An inflating float hangs on the left side arm of a rescue robot and holds the casualty up at the surface. It has two skins joined round their edge. This is the one facing away from the body.

Datum: mid-length of the arm, 154 mm above its hinge; x runs to the head.
- The arm is 860 mm long. Its end posts, 20 mm wide, lie at x = ±420 and have M5 fixings at heights of -72, 0 and 72 mm.
- A hand bar begins 126 mm above the datum and must stay free.
- Outward there is room for 130 mm, except low down: with the arm open, a rail of the cradle runs along under the float. Measured along and square to the posts, its top corner then lies 88 mm below the datum and 42 mm out from their outer face.
- With an inner skin 44 mm deep, the float must hold at least 10 litres.
- Toward the head the gas must lie low, to stay under water.
- A relief valve, flange 38 mm and stub 15.6 mm, opens at 14 kPa. It belongs near the head, clear of the casualty.
- It is packed empty, gas-tight, and used in lake water. Two a year.

The skin must fold flat and hold gas, so it is nylon cloth with a polyurethane coating, which can be welded. Flat-cut gores, a crown and a hem are welded over a form; that needs no mould for two a year.

The pillow stands 100 mm out. It is 188 mm high at the foot end and 100 mm at the head end. Only the upper edge slopes, so the gas stays low there. With the inner skin it holds an estimated 11.6 litres, or 114 N of lift.

The gas space ends at x = ±408. Beyond it the hem lies flat on the posts, with three 5.5 mm holes at each end. The hem is 206 mm high, so its top edge, at 103 mm, stays clear of the hand bar. With the arm open and the float full, the pillow's rounded underside clears the rail by just under 2 mm as drawn. That is too little to rely on: cloth that stretches by 2% on a radius of 95 mm grows by 1.9 mm, and may rub on the rail. So the first float is to be filled with the arm open. If it touches, the lower edge of both skins must rise by 5 mm; that costs at most 5 x 144 x 816 mm3, or 0.6 litres, and leaves 11.

A flat on the sloping head end, near x = 380, seats the valve's flange round a 16 mm hole.

At 14 kPa and a radius of about 95 mm, the cloth carries 0.014 x 95 = 1.3 N/mm.

The model, in FreeCAD:

```python
"""Left float outer skin. From the brief's datum x runs to the head, y down and z outward; until the mirroring at the end, y runs up."""

import math
import FreeCAD as App
import Part
from FreeCAD import Vector

CLEAR = {3: 3.4, 4: 4.5, 5: 5.5, 6: 6.6, 10: 10.2, 12: 12.5, 20: 20.5}
PROFILE = 20
ARM_Y = (-414, 446)
ARM_L = ARM_Y[1] - ARM_Y[0]
FLOAT_W = 188
FLOAT_FAR_W = 100
FLOAT_SEAM = 9
FLOAT_END = 22
FLOAT_BLEND = 2.5
SKIN = 0.8
FLOAT_DROP = (FLOAT_W - FLOAT_FAR_W) / 2  # it narrows toward the head along its upper edge only, so that its gas stays under water
OUTER_PILLOW, PILLOW_ANGLES = (100, 10, 125, 200), (8, 22, 36, 50, 64, 78)  # depth, half width of the crown, run of each end
RELIEF_FLAT = (380, 35, 43)
FLOAT_PORT_D = 16
BATTEN_SCREWS = (-72, 0, 72)


def polar(r, angle):
    return r * math.cos(math.radians(angle)), r * math.sin(math.radians(angle))


def drill(shape, places, d, depth):
    """Flat holes down the -z of each place."""
    for place in places:
        hole = Part.makeCylinder(d / 2, depth, Vector(0, 0, -depth))
        shape = shape.cut(hole.transformed(place.toMatrix()))
    return shape


def rounded_wire(points, radii):
    """A closed outline with an arc at each corner."""
    corners = []
    for i, (p, r) in enumerate(zip(points, radii)):
        back = (points[i - 1] - p).normalize()
        ahead = (points[(i + 1) % len(points)] - p).normalize()
        half = back.getAngle(ahead) / 2
        inward = (back + ahead).normalize()
        run = r / math.tan(half)
        corners.append((p + back * run, p + inward * (r / math.sin(half) - r), p + ahead * run))
    edges = []
    for i, corner in enumerate(corners):
        following = corners[(i + 1) % len(corners)]
        edges.append(Part.LineSegment(corner[2], following[0]).toShape())
        edges.append(Part.Arc(*following).toShape())
    return Part.Wire(edges)


def float_middle(x):
    """How far across the middle of a float lies, at x along it."""
    return -FLOAT_DROP * (x / (ARM_L - 2 * FLOAT_END) + 0.5)


def pillow_section(shape, angle, grow=0.0):
    """The outline of one level of the gas in half a float, grown by the skin, at its height. The ends round off over the lengths near and far."""
    depth, crown, near, far = shape
    (seam_cos, seam_sin), (crown_cos, crown_sin), (cos, sin) = (polar(1, a) for a in (PILLOW_ANGLES[0], PILLOW_ANGLES[-1], angle))
    across, rise, edge = (cos - crown_cos) / (seam_cos - crown_cos), (sin - seam_sin) / (crown_sin - seam_sin), grow * cos - SKIN
    wide, slim = (crown + (w / 2 - crown) * across + edge for w in (FLOAT_W, FLOAT_FAR_W))
    x0, x1 = (ARM_L / 2 - FLOAT_END - run * (1 - across) + edge for run in (near, far))
    z = (depth - SKIN + grow) * rise
    points = [Vector(x, float_middle(x) + y, z) for x, y in ((-x0, -wide), (x1, -slim), (x1, slim), (-x0, wide))]
    r0, r1 = wide * (0.2 + 0.7 * rise), slim * (0.6 + 0.3 * rise)
    return rounded_wire(points, (r0, r1, r1, r0))


FLOAT_HOLES = [(s * (ARM_L - PROFILE) / 2, h) for s in (-1, 1) for h in BATTEN_SCREWS]


def port_face(flat):
    x, z, tilt = flat
    return App.Placement(Vector(x, float_middle(x), z), App.Rotation(Vector(0, 1, 0), tilt))


def float_form(shape, flat, grow=0.0):
    """A pillow on its base plate, flat under its port's flange, and blended where the cloth turns into the seam."""
    sections = [pillow_section(shape, angle, grow) for angle in PILLOW_ANGLES]
    form = Part.makeLoft(sections, True, False, False, 8)
    above = Part.makeBox(200, 200, 50, Vector(-100, -100, grow - SKIN))
    form = form.cut(above.transformed(port_face(flat).toMatrix()))
    length, width = ARM_L + 80, FLOAT_W + 100
    form = form.fuse(Part.makeBox(length, width, 20, Vector(-length / 2, -width / 2, grow - 20)))
    plate = [f for f in form.Faces if isinstance(f.Surface, Part.Plane) and abs(f.CenterOfMass.z - grow) < 1e-4][0]
    rim = [w for w in plate.Wires if not w.isSame(plate.OuterWire)][0]
    return form.makeFillet(FLOAT_BLEND - grow, rim.Edges)


def float_skin(shape, flat):  # four flat-cut gores, a crown and a hem, welded into one skin; their laps are not drawn
    width, height = FLOAT_W + 2 * FLOAT_SEAM, 4 * shape[0]
    skin = float_form(shape, flat, SKIN)
    skin = skin.common(Part.makeBox(ARM_L, width, height, Vector(-ARM_L / 2, -width / 2, -height / 2)))
    skin = skin.cut(float_form(shape, flat))
    skin = drill(skin, [App.Placement(Vector(x, y, SKIN), App.Rotation()) for x, y in FLOAT_HOLES], CLEAR[5], SKIN)
    return drill(skin, [port_face(flat)], FLOAT_PORT_D, 2 * SKIN)


part = float_skin(OUTER_PILLOW, RELIEF_FLAT)

result = part.mirror(Vector(0, 0, 0), Vector(0, 1, 0))
Part.show(result)
```
